On a boat trailer, an upright post stops the boat's bow. A slanting knee props the post from behind. This part joins both to one side of the drawbar, and an identical one sits on the other side.

Measure aft from the post's axis.
- The drawbar is 50 mm wide and 60 mm high. M10 bolts cross it at half its height, at -18, +22, +122 and +162 mm.
- Post and knee are both 50 mm wide, flush with the drawbar's sides, and stand on its top. The post covers -25 to +25 mm, the knee's foot +128 to +178 mm.
- In 1 g braking the boat pushes the post forward with 3.4 kN, 550 mm above the bolts. The two parts share this.
- The post must come off the drawbar.
- Dipped in salt water at every launch.
- 24 needed a year.

Post and knee are steel, so a flat steel plate can be welded to them and bolted to the drawbar. It is laser cut from S235 and galvanised together with the post after welding.

The plate is 220 × 80 mm. Its lower edge lines up with the drawbar's underside, so 20 mm stands above the top, and there the post and the knee's foot are welded on. Its length covers both, with 13 mm to spare in front and 4 mm behind.

Four 11 mm holes follow the drawbar's bolts. Braking puts 1.87 kN m on the joint, half on each plate. The outer bolts then take 935,000 × 90 / 21,200 = 4.0 kN each. On 4 mm of plate that is 4,000 / (10 × 4) = 100 MPa of bearing pressure, well under the steel's 235 MPa yield.

The model, in build123d:

```python
"""Post shoe. x runs aft and y up from the plate's middle, which lies 72 mm aft of the post's axis and 10 mm above the bolts.
SHOE_Y and SHOE_BOLT_Y are measured aft from a point 103 mm ahead of the post's axis."""

from build123d import *

X, Y, Z = Vector(1, 0, 0), Vector(0, 1, 0), Vector(0, 0, 1)
CLEAR = {3: 3.4, 4: 4.5, 5: 5.5, 6: 6.6, 8: 9, 10: 11, 12: 13}
CHASSIS_TUBE = (50, 60, 3, 6)
SHOE, SHOE_Y, SHOE_BOLT_Y = (220, 80, 4), 175, (85, 125, 225, 265)


def facing(at, way, x_way=None):
    """The place whose z axis points along way."""
    way = Vector(way)
    return Plane(Vector(at), x_way or (X if abs(way.normalized().X) < 1e-6 else Y.cross(way) if abs(way.normalized().Y) < 1e-6 else Z.cross(way)), way).location


def bores(d, points, way, depth):
    with Locations(*[facing(at, way) for at in points]):
        Cylinder(d / 2, depth, align=(Align.CENTER, Align.CENTER, Align.MIN), mode=Mode.SUBTRACT)


def plate(w, h, t, radius=4):
    """A plate on z = 0 with rounded corners."""
    with BuildPart(mode=Mode.PRIVATE) as part:
        with BuildSketch():
            RectangleRounded(w, h, radius)
        extrude(amount=t)
    return part.part


CHASSIS_W, CHASSIS_H = CHASSIS_TUBE[:2]

with BuildPart() as p:
    add(plate(*SHOE))
    bores(CLEAR[10], [(y - SHOE_Y, (CHASSIS_H - SHOE[1]) / 2, 0) for y in SHOE_BOLT_Y], Z, SHOE[2])

result = p.part
```
